- The amber front of a round motorcycle turn signal.
- Datum: the housing's rim face, 79 mm across. Inside it is a recess, 76 mm across.
- Gasket: 3 mm sponge on a seat 3.7 mm behind the datum; wants 20 to 30% squeeze.
- Fixing: two posts 32 mm above and below centre, ends 5.4 mm across and 1.6 mm behind the datum, with M3 threads 8.8 mm deep. Screws go in from the front.
- Light: filament on the axis, 6.2 mm behind the datum; a reflector round it sends a beam forward, up to 69 mm across. Lit area at least 22.6 cm², and some light to the side.
- Bulb glass reaches up to 8.5 mm ahead of the datum; keep about 8 mm off it.
- Water must drain at the low side. The same part serves left and right lamps, whose housings stand opposite ways up.
- Sun and rain; 90 mm across at most.
- 100,000 a year.

Amber acrylic keeps its colour in the sun and moulds sharp optics, so I injection-mould it, with everything inside open along the pull.

The lens is 80 mm across and its crown stands 19 mm ahead of the rim. The face is 2 mm thick under its optics. Six Fresnel rings, out to 15 mm radius, gather the filament's direct light; 102 pillows round them spread the reflector's beam. Together they cover about 25 cm². Fine ribs inside the skirt spread light sideways.

A spigot, 75.6 mm across, enters the recess by 1.6 mm and squeezes the gasket to 2.1 mm, which is 30%. Two pillars land on the posts at the same depth, so the screws can't crush the sponge. The heads of M3 x 20 screws sit in wells 6.4 mm wide, and ribs tie the pillars to the skirt.

Two notches, 8 mm each side of one pillar, drain the lamp. For a housing that stands the other way up the lens is turned over, which the two equal screw positions allow.

The part in build123d (millimetres):

```python
"""Lens. z = 0 is the housing's rim face; z points back into the housing, y down."""

from math import hypot, radians, sqrt, tan
from build123d import *

DRAFT = 1.5
SCREW_Y = 32
LAND_Z = 1.6
M3_CLEAR = 3.4
BEAD_R, BEAD_H = 40, 2.2
SKIRT_R, SHOULDER_R, SHOULDER_Z, CROWN_Z, LENS_WALL = 39.4, 38.2, -14.5, -19, 2.4
SHOULDER_ROUND, FACE_T = 4, 2
SPIGOT_R, SPIGOT_IN, SPIGOT_H = 37.8, 36.3, LAND_Z
FLUTES, FLUTE_R, FLUTE_H, FLUTE_L, FLUTE_LEAN = 120, 1.2, 0.3, 15, 2  # inside the skirt
RINGS, RING_W, RING_CURVE = 6, 2.5, 22  # Fresnel rings gather the filament's direct light
PILLOW_PITCH, PILLOW_R, PILLOW_FIELD = 5, 4, 32  # pillows round them spread the reflector's beam
PILLAR_D, PILLAR_L, COLLAR_D, WELL_D, WELL_L, WELL_Z = 6.5, 18, 9, 6.4, 8, -11
DRAIN_W, DRAIN_H, DRAIN_X = 4, 1.5, 8  # a notch each side of the lower pillar; the lens is turned over for the other side's lamp
UP = (Align.CENTER, Align.CENTER, Align.MIN)
DOWN = (Align.CENTER, Align.CENTER, Align.MAX)


def lean(height, angle=DRAFT):
    return height * tan(radians(angle))


def corner(sketch, x, y):
    return sketch.vertices().sort_by_distance((x, y, 0))[0]


def pair(y, z=0):
    return Locations((0, y, z), (0, -y, z))


def make_lens_outside():
    with BuildPart() as outside:
        with BuildSketch(Plane.XZ) as half:
            with BuildLine():
                Polyline((0, CROWN_Z), (0, SPIGOT_H), (SPIGOT_R - 0.1, SPIGOT_H), (SPIGOT_R, 0), (BEAD_R, 0),
                         (BEAD_R - lean(BEAD_H), -BEAD_H), (SKIRT_R, -BEAD_H), (SHOULDER_R, SHOULDER_Z))
                TangentArc((0, CROWN_Z), (SHOULDER_R, SHOULDER_Z), tangent=(1, 0))
            make_face()
            fillet(corner(half, SHOULDER_R, SHOULDER_Z), SHOULDER_ROUND)
        revolve(axis=Axis.Z)
    return outside.part


def make_lens_inside():
    """The room in the lens, between its optics, flutes and screw pillars."""
    rise = SHOULDER_Z - CROWN_Z
    dome = (SHOULDER_R**2 + rise**2) / (2 * rise) - FACE_T
    crown = CROWN_Z + FACE_T
    depth = lambda r: crown + dome - sqrt(dome**2 - r**2)
    edge = SHOULDER_R - LENS_WALL
    spots = [PILLOW_PITCH * (Vector(i, 0) + Vector(j, 0).rotate(Axis.Z, 60)) for i in range(-8, 9) for j in range(-8, 9)]
    spots = [p for p in spots if RINGS * RING_W + PILLOW_PITCH / 2 < p.length < PILLOW_FIELD
             and hypot(p.X, abs(p.Y) - SCREW_Y) > COLLAR_D / 2 + 3]
    with BuildPart() as inside:
        with BuildSketch(Plane.XZ) as half:
            with BuildLine():
                Polyline((0, crown), (0, SPIGOT_H), (SPIGOT_IN, SPIGOT_H), (edge, depth(edge)))
                TangentArc((0, crown), (edge, depth(edge)), tangent=(1, 0))
            make_face()
            fillet(corner(half, edge, depth(edge)), SHOULDER_ROUND - LENS_WALL)
            teeth = []
            for k in range(RINGS):
                inner, outer = k * RING_W, (k + 1) * RING_W
                root = depth(outer) + 0.1
                teeth += [(inner + 0.1 * bool(k), root + RING_W * (inner + outer) / 2 / RING_CURVE), (outer, root)]
            Polygon((0, CROWN_Z), (RINGS * RING_W + 0.5, CROWN_Z), *teeth[::-1], align=None, mode=Mode.SUBTRACT)
        revolve(axis=Axis.Z)
        with Locations(*[Plane((p.X, p.Y, depth(p.length) - 0.05), z_dir=(-p.X, -p.Y, dome)) for p in spots]):
            Sphere(PILLOW_R, arc_size1=52, align=UP, mode=Mode.SUBTRACT)
        flutes = [p for p in PolarLocations(SPIGOT_IN + FLUTE_R - FLUTE_H, FLUTES) if abs(p.position.X) > COLLAR_D / 2]
        with Locations(*flutes), Locations(Location((0, 0, SPIGOT_H + 0.1), (0, FLUTE_LEAN, 0))):
            Cylinder(FLUTE_R, FLUTE_L, align=DOWN, mode=Mode.SUBTRACT)
        with pair(SCREW_Y, SPIGOT_H):
            Cone(PILLAR_D / 2 + lean(PILLAR_L, 1), PILLAR_D / 2, PILLAR_L, align=DOWN, mode=Mode.SUBTRACT)
        with BuildSketch(Plane.XY.offset(SPIGOT_H)):  # ribs tie the pillars to the skirt
            with pair(SPIGOT_IN):
                Rectangle(LENS_WALL - 0.6, PILLAR_D)
        extrude(amount=-PILLAR_L, taper=-1, mode=Mode.SUBTRACT)
        with pair(SCREW_Y, WELL_Z + 2):
            Cone(COLLAR_D / 2 + lean(WELL_L), COLLAR_D / 2, WELL_L, align=DOWN, mode=Mode.SUBTRACT)
    return inside.part


def make_wells():
    with BuildPart() as wells:
        with pair(SCREW_Y, WELL_Z):
            Cone(WELL_D / 2 + lean(WELL_L), WELL_D / 2, WELL_L, align=DOWN)
    return wells.part


with BuildPart() as lens:
    add(make_lens_outside())
    add(make_lens_inside(), mode=Mode.SUBTRACT)
    add(make_wells(), mode=Mode.SUBTRACT)
    with pair(SCREW_Y, WELL_Z):
        Cone(M3_CLEAR / 2, M3_CLEAR / 2 + lean(PILLAR_L, 0.6), PILLAR_L, align=UP, mode=Mode.SUBTRACT)
    with BuildSketch(Plane.XZ):
        with Locations((-DRAIN_X, -DRAIN_H), (DRAIN_X, -DRAIN_H)):
            Trapezoid(DRAIN_W + 0.5, DRAIN_H + SPIGOT_H + 0.5, 86, rotation=180, align=(Align.CENTER, Align.MAX))
    extrude(amount=-BEAD_R, mode=Mode.SUBTRACT)

result = lens.part
```
